- 32 a year are needed of this bearing, which centres a rotating cylinder on the fixed round wall of a robot arm joint.
- Datum: the face against the ring gear, z = 0.
- Cylinder: 67.4 mm bore, with a ledge of 64.4 mm bore at z = 3.5. The ring must stay in this bore.
- Ring gear: its skirt end, 67.3 mm outside and 64.8 mm inside, closes the space at z = 0.
- Fixed wall: aluminium, 59 mm outside, passing right through. It has one gap 16 mm wide. The cylinder is slid over it with the z = 0 face leading.
- Motion: endless, either way, 24° a second.
- Side load: up to 570 N, of which 410 N comes from the gear teeth at peak torque and 160 N from the joint.
- Dry and unlubricated, indoors, 10 to 35 °C.

A slow, dry bearing with only about 4 mm of radial room suits a plain ring. PTFE slides on the aluminium wall without grease, and turning from tube gives the seat and the bore in one chucking, so they stay concentric.

The ring fills the 3.5 mm space between ledge and gear. Its outside is 67.49 mm, a press of 0.09 mm in the 67.4 mm bore. The ledge and the gear's skirt hold it lengthwise.

The bore is made 59.3 mm. Pressing closes it by about a third of its 0.3 mm play, leaving roughly 0.2 mm to run with.

One end of the bore has a 0.4 mm lead-in, to find the wall when the cylinder goes on, and the opposite outer edge has another for pressing in. With 3.1 mm of plain bore left, 570 / (59 × 3.1) = 3.1 MPa. The bore slides at π × 59 × 24 / 360 = 12 mm/s, which makes 0.038 MPa m/s. That is about the limit of unfilled PTFE, and at a usual wear of 0.0005 mm³ per N m the bore would lose some 0.02 mm of its wall in each hour of turning at full load. So plain PTFE will not do: the ring must be turned from PTFE filled with aromatic polyester, which wears far more slowly and spares the soft aluminium.

CAD program (CadQuery, mm):

```python
"""Radial ring."""

import cadquery as cq

LEAD_IN = 0.4
WALL_D = 59
SEAT_D = 67.4
RADIAL_W = 3.5
RADIAL_TIGHT = 0.09  # the ring gear also shuts the ring in
RADIAL_PLAY = 0.3  # pressing takes a third of it

result = (
    cq.Workplane("XY")
    .circle((SEAT_D + RADIAL_TIGHT) / 2)
    .circle((WALL_D + RADIAL_PLAY) / 2)
    .extrude(RADIAL_W)
    .faces(">Z")
    .edges(cq.selectors.RadiusNthSelector(-1))
    .chamfer(LEAD_IN)
    .faces("<Z")
    .edges(cq.selectors.RadiusNthSelector(0))
    .chamfer(LEAD_IN)
)
```
